Job: keep a robot's battery pack from sliding out to the rear, and hold two sensors that look down for drops. A technician takes it off to change the pack.

Datum: centre of the round base plate, on its top face; x across, y to the rear, in mm.

- Plate: radius 232, with M4 threads at (±50, 193). It is 6 thick and open beneath the sensors, with a slot of 62 by 12 for each.
- Pack: rear face at y 175, 220 wide, 82 high. Its plugs start 36 above the plate, at x 55 to 97, and must stay reachable.
- The pack pushes rearward with up to 46 N when the robot lies on its back. A strap over the pack holds it down on the plate.
- Sensors: centred at (±53, 212.5), their long axis along the rim, turned 14° from x. Bodies of 38 by 10 hang down from ears that lie on top. Two M4 screws each, 50 apart, go in from above.
- A skirt closes round the plate, so nothing may pass its rim.
- 2,000 needed yearly.

One angle of sheet does both jobs: an upright face behind the pack, and a flat foot that carries the sensors. I cut it by laser from 3 mm galvanised steel and fold it once.

The thickness comes from the sensors. Their M4 screws thread into the sheet itself, which saves four nuts, and 3 mm gives four turns. Against the pack it is ample: 46 N at the top edge gives about 46 × 27 / (190 × 3² / 6) = 4 MPa. The pack's middle is 41 mm up, above that edge, so it takes the strap as well to keep the pack from tipping over it.

The upright is 30 mm high, which leaves 6 mm under the plugs. The part is 190 mm wide, so the foot holds both sensors, and its rear edge follows the plate's 232 mm radius. Windows of 39 by 11 give each sensor body 0.5 mm all round. Only two screws hold the part, through 4.5 mm holes, so it comes off quickly. Hands pull the plugs 6 mm above the upright, where a square corner or a raw laser edge could cut a finger. So I round its top corners to 5 mm, and have all cut edges broken by 0.3 mm on both faces, except at the threads, which keep their four turns. The model draws the broken edges sharp.

The model, in FreeCAD:

```python
"""Battery stop. Stands behind the pack and carries the rear cliff rangers; without it the pack slides out to the rear.

The origin is at the pack's rear face, on the plate's top and 175 behind the plate's centre.
"""

import math
import FreeCAD as App
import Part
from FreeCAD import Vector


def polar(r, bearing, z=0):
    """The point at that radius and bearing."""
    return Vector(r * math.sin(math.radians(bearing)), -r * math.cos(math.radians(bearing)), z)


def placed(places, points):
    """A pattern of points at each of several places, in plan."""
    return [place.multVec(Vector(x, y, 0)) for place in places for x, y in points]


RANGER_PITCH = 50
M4 = 4.5
SHEET = 3
BOTTOM_R = 232
BATTERY = (220, 130, 82)
BATTERY_Y = 110
BATTERY_STOP_Y = BATTERY_Y + BATTERY[1] / 2
BATTERY_STOP_W = 190
BATTERY_STOP_H = 30
BATTERY_STOP_SCREWS = [Vector(x, BATTERY_STOP_Y + 18, 0) for x in (-50, 50)]
RANGER_WINDOW = (39, 11)
RANGER_HOLES = [(RANGER_PITCH / 2, 0), (-RANGER_PITCH / 2, 0)]
REAR_CLIFF_PLACES = [App.Placement(polar(219, 180 + b), App.Rotation(Vector(0, 0, 1), 180 + b)) for b in (14, -14)]
REAR_CLIFF_SCREWS = placed(REAR_CLIFF_PLACES, RANGER_HOLES)


def holes(*groups):
    """Cutters for round holes through the sheet from (diameter, points) groups."""
    return [Part.makeCylinder(d / 2, SHEET + 2, point + Vector(0, 0, -1)) for d, points in groups for point in points]


def folded(length, height, width, thickness=SHEET):
    """A strip bent up at its rear end; the inside radius is one thickness."""
    x = -width / 2
    bend = 2 * thickness  # the outside radius, and the bend's centre in y and z

    def point(y, z):
        return Vector(x, y, z)

    def arc(start, r, end):
        middle = bend - r * math.sqrt(0.5)
        return Part.Arc(start, point(middle, middle), end).toShape()

    outside = [point(0, height), point(0, bend), point(bend, 0), point(length, 0)]
    inside = [point(length, thickness), point(bend, thickness), point(thickness, bend), point(thickness, height)]
    profile = Part.Wire([
        Part.makeLine(outside[0], outside[1]),
        arc(outside[1], bend, outside[2]),
        Part.makeLine(outside[2], outside[3]),
        Part.makeLine(outside[3], inside[0]),
        Part.makeLine(inside[0], inside[1]),
        arc(inside[1], thickness, inside[2]),
        Part.makeLine(inside[2], inside[3]),
        Part.makeLine(inside[3], outside[0]),
    ])
    return Part.Face(profile).extrude(Vector(width, 0, 0))


chassis = Vector(0, -BATTERY_STOP_Y, 0)
stop = folded(BOTTOM_R - BATTERY_STOP_Y + 1, BATTERY_STOP_H, BATTERY_STOP_W)
stop = stop.common(Part.makeCylinder(BOTTOM_R, 100, chassis + Vector(0, 0, -50)))

# hands pull the plugs just above the upright: its top corners are round, and all cut edges
# but the threads' are broken 0.3 on both faces, and drawn sharp
corners = [e for e in stop.Edges
           if abs(e.CenterOfMass.z - BATTERY_STOP_H) < 0.01
           and abs(abs(e.CenterOfMass.x) - BATTERY_STOP_W / 2) < 0.01]
stop = stop.makeFillet(5, corners)

cutters = holes((M4, BATTERY_STOP_SCREWS), (4, REAR_CLIFF_SCREWS))
for place in REAR_CLIFF_PLACES:
    window = Part.makeBox(RANGER_WINDOW[0], RANGER_WINDOW[1], SHEET + 2,
                          Vector(-RANGER_WINDOW[0] / 2, -RANGER_WINDOW[1] / 2, -1))
    cutters.append(window.transformed(place.toMatrix()))
stop = stop.cut([cutter.translated(chassis) for cutter in cutters])

result = stop
Part.show(result)
```
